An engine-room blower breathes out through the sloping aft end of a raised deck. A cover must let its air out and keep waves and rain from running in.

Datum: top of the raised deck, and the knuckle where the slope starts (distances aft, mm).
- The slope falls at 44 degrees to a ledge 224 below the deck.
- The blower's bore is 100, in the slope.
- A weir stands 180 aft across the cover's full width. Its top is 27 above the deck, with a lip that reaches back to 210.
- Flat side cheeks close both ends.
- A service hatch ends 34 ahead of the knuckle and must stay free.
- The air's way may nowhere be narrower than the bore.
- Sea on the roof: 5 kPa. Salt spray.
- 40 a year.

Water comes from above and astern, so the mouth has to look down. One strip of 2 mm 5052-H32, 180 wide, is laser-cut and folded twice into front wall, roof and skirt.

The front wall stands on the flat deck 16 ahead of the knuckle, 18 clear of the service hatch. The roof is 87 above the deck. Over the weir that leaves 58 x 180 = 104 cm², and between lip and skirt 68 x 180 = 122 cm²; the bore has 79.

The skirt stands 280 aft and hangs to 85 below the deck, well under the weir's top. A wave must turn upward behind it and climb the weir, and what falls back runs out over the ledge.

Held by the cheeks 180 apart, the roof sees 0.5 x 0.005 x (180/2)² = 20 MPa. Inside bend radii are 2 mm.

The part in CadQuery (millimetres):

```python
"""Outlet hood. x runs across from its middle, y aft from the boat's stem head, z up from the keel: the deck's top is at z = 1295, the knuckle at y = 6610."""

import cadquery as cq

DECK_T = 3
MAIN_DECK = 1292
DECK_TOP = MAIN_DECK + DECK_T
OUTLET_W = 180
HOOD_T, HOOD_Y, HOOD_TOP, HOOD_SKIRT = 2, (6594, 6890), 1382, 1210


def folded_strip(inner, outer, width):
    """Sheet along x between two lines (y, z) of the same corners; inner lies inside the bends."""
    return (
        cq.Workplane("YZ")
        .polyline([*inner, *outer[::-1]])
        .close()
        .extrude(width / 2, both=True)
        .edges("|X").edges(">>Z[-2]").fillet(HOOD_T)
        .edges("|X").edges(">Z").fillet(2 * HOOD_T)
    )


width = OUTLET_W

(front, back), t = HOOD_Y, HOOD_T
line = lambda inset: [(front + inset, DECK_TOP), (front + inset, HOOD_TOP - inset), (back - inset, HOOD_TOP - inset), (back - inset, HOOD_SKIRT)]

result = folded_strip(line(t), line(0), width)
```
